- Holds a torch-cleaning station at the height where a hanging robot arm can dip its torch.
- Heights from the floor: the anchored foot plate, 200 mm square, ends at 20 mm. The station's mounting plate, also 200 mm square, has its underside at 730 mm.
- The station weighs 12 kg. Allow for a 100 N sideways push from the torch, 1,040 mm above the floor.
- The torch returns to a taught position, so the top should move less than 0.2 mm under that push.
- Floor traffic and spatter around it.
- One per system, six a year.

Stiffness decides this part, since 12 kg is nothing for a steel column. A square tube is equally stiff in both directions, and its flat ends weld straight to the two plates. It is S235, 80 by 80 by 4 mm, sawn to 710 mm, the distance between the plates.

Its second moment of area, less the rounded corners, is about 1.11 × 10⁶ mm⁴. The 100 N push acts 310 mm above the post's top. The push itself bends the top by 0.05 mm and its extra lever adds 0.03 mm, about 0.08 mm in all.

An 80 mm tube on a 200 mm plate leaves 60 mm on each side for the weld and for the fixings. No holes are needed.

The part in CadQuery (millimetres):

```python
"""Cleaner post. It stands on z = 0, the top of the foot plate, 20 above the floor."""

import cadquery as cq

TUBE_80 = (80, 80, 4, 8)  # w, h, wall, r
CLEANER_POST = 710

w, h, wall, r = TUBE_80
length = CLEANER_POST

outside = cq.Workplane("XY").rect(w, h).extrude(length).edges("|Z").fillet(r)
inside = (
    cq.Workplane("XY")
    .rect(w - 2 * wall, h - 2 * wall)
    .extrude(length)
    .edges("|Z")
    .fillet(r - wall)
)

result = outside.cut(inside)
```
